A pupil fits this piece to put a hex-drive wheel on a gear motor. Distances are from the motor's mounting face.
- Shaft: 4 mm, ending at 12 mm, with a flat 3.5 mm across on its last 8 mm.
- Mounting screws' heads reach out to 3 mm and in to 5 mm from the axis. The coupling must not rub on them, however hard it is pushed on.
- Wheel: 12.2 mm hex socket, 4.5 mm deep, with a 1.8 mm floor and an M4 x 8 screw through it. The wheel's inner face lies 15.7 mm inboard of the socket's floor and must stay at least 2 mm clear of the screw heads.
- Load: 0.25 N m and 7.5 N sideways at the wheel.
- Tool in the bag: 2 mm hex key.
- 40,000 a year.

Hexagon brass bar, 12 mm across flats, already has the wheel's section, so the coupling is turned from it and only drilled and tapped otherwise.

The 4 mm bore is 8.4 mm deep and ends in a ledge. The shaft bottoms there with the coupling's end 3.6 mm from the motor's face, 0.6 mm clear of the screw heads. A length of 18 mm then sets the wheel's inner face 2.9 mm clear of them.

The hex is 6.5 mm long, of which the wheel covers 4.5. The rest is turned to an 11.5 mm barrel, which leaves 3.75 mm of thread for each of two M4 set screws, the size that takes a 2 mm key. They stand opposite each other 4 mm from the end, so one lands fully on the flat.

From the hex end an M4 thread runs 8 mm deep. The wheel screw uses 6.2 mm of it.

The part in FreeCAD (millimetres):

```python
"""Coupling. The barrel's end at z = 0. A 4 mm bore from there with a flat floor for the shaft, an M4 thread from the hex end, two M4 set screws on y."""

from math import cos, pi, radians, sin

import FreeCAD as App
import Part
from FreeCAD import Vector

SHAFT_D = 4
COUPLING_L, HEX_AF, HEX_L, BARREL_D = 18, 12, 6.5, 11.5  # 12 mm wheel hex
SET_SCREW_Z = 4
COUPLING_BORE_L = 8.4  # the shaft bottoms in it with the barrel 0.6 clear of the motor screws' heads
COUPLING_CORE, COUPLING_THREAD_L = 3.3, 8  # M4 for the wheel screw

HEX_CORNER = HEX_AF / 2 / cos(radians(30))
HEX_CHAMFER = 0.6
SHOULDER_R = 0.2

barrel, shoulder, thread = BARREL_D / 2, COUPLING_L - HEX_L, COUPLING_L - COUPLING_THREAD_L
origin, z_axis = Vector(0, 0, 0), Vector(0, 0, 1)

corners = [Vector(HEX_CORNER * cos(i * pi / 3), HEX_CORNER * sin(i * pi / 3), 0) for i in range(6)]
hexagon = Part.Face(Part.makePolygon(corners + corners[:1])).extrude(Vector(0, 0, COUPLING_L))

# The outside, as (radius, z) on the YZ plane, with the corner under the hex rounded
lower = [(0, 0), (barrel - 0.3, 0), (barrel, 0.3), (barrel, shoulder - SHOULDER_R)]
upper = [(barrel + SHOULDER_R, shoulder), (HEX_AF / 2 + 0.1, shoulder), (HEX_CORNER + 0.1, shoulder + HEX_CHAMFER),
         (HEX_CORNER + 0.1, COUPLING_L - HEX_CHAMFER), (HEX_AF / 2 - 0.1, COUPLING_L), (0, COUPLING_L), (0, 0)]
lower = [Vector(0, r, z) for r, z in lower]
upper = [Vector(0, r, z) for r, z in upper]
arc_middle = Vector(0, barrel + SHOULDER_R * (1 - cos(radians(45))), shoulder - SHOULDER_R * (1 - sin(radians(45))))
rounding = Part.Arc(lower[-1], arc_middle, upper[0]).toShape()
outline = Part.Wire(Part.makePolygon(lower).Edges + [rounding] + Part.makePolygon(upper).Edges)
outside = Part.Face(outline).revolve(origin, z_axis, 360)

# The shaft's bore, the thread's core and the thread, as (radius, z) on the XZ plane
bore_points = [(0, 0), (SHAFT_D / 2 + 0.3, 0), (SHAFT_D / 2, 0.3), (SHAFT_D / 2, COUPLING_BORE_L), (COUPLING_CORE / 2, COUPLING_BORE_L),
               (COUPLING_CORE / 2, thread), (2, thread), (2, COUPLING_L), (0, COUPLING_L), (0, 0)]
bore = Part.Face(Part.makePolygon([Vector(r, 0, z) for r, z in bore_points])).revolve(origin, z_axis, 360)

set_screws = Part.makeCylinder(2, 2 * BARREL_D, Vector(0, -BARREL_D, SET_SCREW_Z), Vector(0, 1, 0))

coupling = hexagon.common(outside).cut(bore).cut(set_screws)

result = coupling
Part.show(result)
```
